Design one blade of a pair of folding pocket scissors. Datum: midway between the handle posts, x toward the tip; z = 0 is the plane where the blades meet.

- Its handle turns 170° on a 2.9 mm post at (0, −5). A bar spring in the handle presses on the tang with up to 77 N. It must rest 2.8 mm from the post's centre, both shut and open. Open, its end, 2 mm past the post and 1.3 mm deep, must stop the handle: 440 N normally, 1,500 N at worst.
- The rivet at (16.7, 0) has a 2.5 mm stem and a 3.9 mm head with a 120° cone.
- A 1.8 mm peg swings 5.6 mm from the post, from 4° to 21.8° above x.
- The other blade's rocker turns on (0, 5). Its R0.75 nose, centred at (10.2, 2.3), drives this blade.
- A spring crests at y = 4.7 near x = 22.

The layer is 1.5 mm thick. Edge at least 20 mm; 67 N at the tip, 30 mm from the rivet. 200,000 a year.

The blade is 420 stainless, 1.5 mm thick: blanked, hardened to about 54 HRC, then ground on its face and bevels.

The tang has two flats for the spring with a rounded end between them, and a shoulder reaching 4.4 mm from the post, which meets the spring's end. A slot 2.1 mm wide takes the peg, and a notch behind the rivet takes the rocker's nose. The back stays near y = 4.5 to pass under the spring's crest.

The edge runs from x = 22.6 to the point at 46.5. A 6° bevel thins the blade to 0.7 mm there, and a 60° bevel forms the cutting edge. From x = 21.2 the inner face rises to 0.1 mm at the tip, so that the edges press on each other where they cross. The 2.5 mm rivet hole has a 4.2 mm countersink, which takes the head's cone.

CAD program (CadQuery, mm):

```python
"""Rear scissor blade."""

import math
import cadquery as cq

PLAY = 0.1
BLADE_T = 1.5  # scissor blades, rockers and their springs
PIVOT_Y = 5.0
LONG_PIVOT = (0, -PIVOT_Y)
SCISSOR_PIVOT = (16.7, 0)
PIVOT_D = 3.0
SINK_CONE = 120
STEM_D = 2.5
REAR_SINK_D = 4.2
UNFOLD = 170
ROCKER_SWING = 17.8
FLAT, SHUT_FALL, OPEN_FALL = 2.8, 0.5, 0.2  # from a pivot to its tang's flats, which fall away so that the spring bears on their corners
TANG_END = 2.9
TANG_R = 1.1
SHOULDER = 4.4
TIP_X = -2.0
PEG_D = 1.8
PEG_ARM = 5.6
PEG_ANGLE = 4
SLOT_W = 2.1


def turned(corners, angle, about):
    """Corners (x, y, radius) that are given about a pivot, turned by an angle."""
    c, s = math.cos(math.radians(angle)), math.sin(math.radians(angle))
    return [(about[0] + x * c - y * s, about[1] + x * s + y * c, r) for x, y, r in corners]


def polar(radius, angle, about):
    return turned([(radius, 0, 0)], angle, about)[0][:2]


def tang(swing, pivot, end):
    """A tang whose spring lies below it: stop shoulder, the flat that holds it open, and the flat that holds it shut."""
    held_open = [(TIP_X - PLAY / 2, -SHOULDER, 0.3), (TIP_X - PLAY / 2, OPEN_FALL - FLAT, 0.4), (end, -FLAT, TANG_R)]
    held_shut = [(-TANG_END, -FLAT, TANG_R), (TANG_END, SHUT_FALL - FLAT, 3)]
    return turned(held_open, -swing, pivot) + turned(held_shut, 0, pivot)


WHEEL_OVER = 1.0  # the wheel's face runs on past the edge
HEEL, POINT, PLUNGE_X = (22.6, -1.6), (46.5, -0.25), 21.2
SET_X, BLADE_SET = PLUNGE_X, 0.1  # from here the inner face rises toward the other blade, so that the edges press where they cross
BLADE_BACK = [(44, 2.2, 6), (36, 4.4, 30), (22, 4.5, 30)]  # clears the springs' roots
NOTCH = [(9.9, 5.5, 0.4), (12.3, 3.2, 0.8), (10.5, 1.4, 0.9), (8.5, 2.1, 0.8)]  # for the other blade's rocker
BLADE = [*tang(UNFOLD, LONG_PIVOT, TANG_END), (13.5, -6.2, 12), (*HEEL, 2), (*POINT, 0.2), *BLADE_BACK, *NOTCH, (5, 0.4, 10)]
EDGE_SLOPE = (POINT[1] - HEEL[1]) / (POINT[0] - HEEL[0])
PLUNGE, RUN_OFF = [(x, HEEL[1] + (x - HEEL[0]) * EDGE_SLOPE) for x in (PLUNGE_X, POINT[0] + 2)]
BLADE_BEVELS = [([PLUNGE, RUN_OFF], 0.7, 6), ([HEEL, RUN_OFF], -BLADE_SET, 60)]
SLOT_INSET = math.degrees((SLOT_W - PEG_D - PLAY / 2) / 2 / PEG_ARM)
SLOT = [polar(PEG_ARM, PEG_ANGLE + a, LONG_PIVOT) for a in (SLOT_INSET, ROCKER_SWING - SLOT_INSET)]


def profile(corners, z):
    """A closed outline with rounded corners, at a height."""
    outline = cq.Workplane("XY", origin=(0, 0, z))
    for i, (x, y, r) in enumerate(corners):
        corner = cq.Vector(x, y)
        back = (cq.Vector(*corners[i - 1][:2]) - corner).normalized()
        ahead = (cq.Vector(*corners[(i + 1) % len(corners)][:2]) - corner).normalized()
        half = back.getAngle(ahead) / 2
        start = corner + back * (r / math.tan(half))
        middle = corner + (back + ahead).normalized() * (r / math.sin(half) - r)
        end = corner + ahead * (r / math.tan(half))
        outline = outline.lineTo(start.x, start.y) if i else outline.moveTo(start.x, start.y)
        outline = outline.threePointArc((middle.x, middle.y), (end.x, end.y))
    return outline.close()


def bevel(edge, z, angle, thickness):
    """What a wheel takes from a plate on the left of an edge: from the top, or at a negative angle from below."""
    face = thickness + 0.1 if angle > 0 else -0.1
    slope = math.tan(math.radians(angle))
    start, end = [cq.Vector(*p) for p in edge]
    along = end - start
    return (
        cq.Workplane(cq.Plane(origin=start, xDir=cq.Vector(-along.y, along.x, 0), normal=along))
        .polyline([(-WHEEL_OVER, z - WHEEL_OVER * slope), ((face - z) / slope, face), (-WHEEL_OVER, face)])
        .close()
        .extrude(along.Length)
    )


hole = STEM_D
sink = REAR_SINK_D

(x0, y0), (x1, y1) = SLOT
slot_length = math.hypot(x1 - x0, y1 - y0) + SLOT_W
slot_angle = math.degrees(math.atan2(y1 - y0, x1 - x0))

blade = (
    profile(BLADE, -BLADE_SET)
    .extrude(BLADE_T + BLADE_SET)
    .faces(">Z")
    .workplane(origin=(*LONG_PIVOT, BLADE_T))
    .hole(PIVOT_D)
    .faces(">Z")
    .workplane(origin=((x0 + x1) / 2, (y0 + y1) / 2, BLADE_T))
    .slot2D(slot_length, SLOT_W, slot_angle)
    .cutThruAll()
    .faces(">Z")
    .workplane(origin=(*SCISSOR_PIVOT, BLADE_T))
    .cskHole(hole, sink, SINK_CONE)
)

inner_face = (
    cq.Workplane("XZ")
    .polyline([(-SET_X, 0), (-SET_X, -1), (POINT[0], -1), (POINT[0], -BLADE_SET), (SET_X, 0)])
    .close()
    .extrude(2 * PIVOT_Y, both=True)
)
blade = blade.cut(inner_face)

for ground in BLADE_BEVELS:
    blade = blade.cut(bevel(*ground, BLADE_T))

result = blade
```
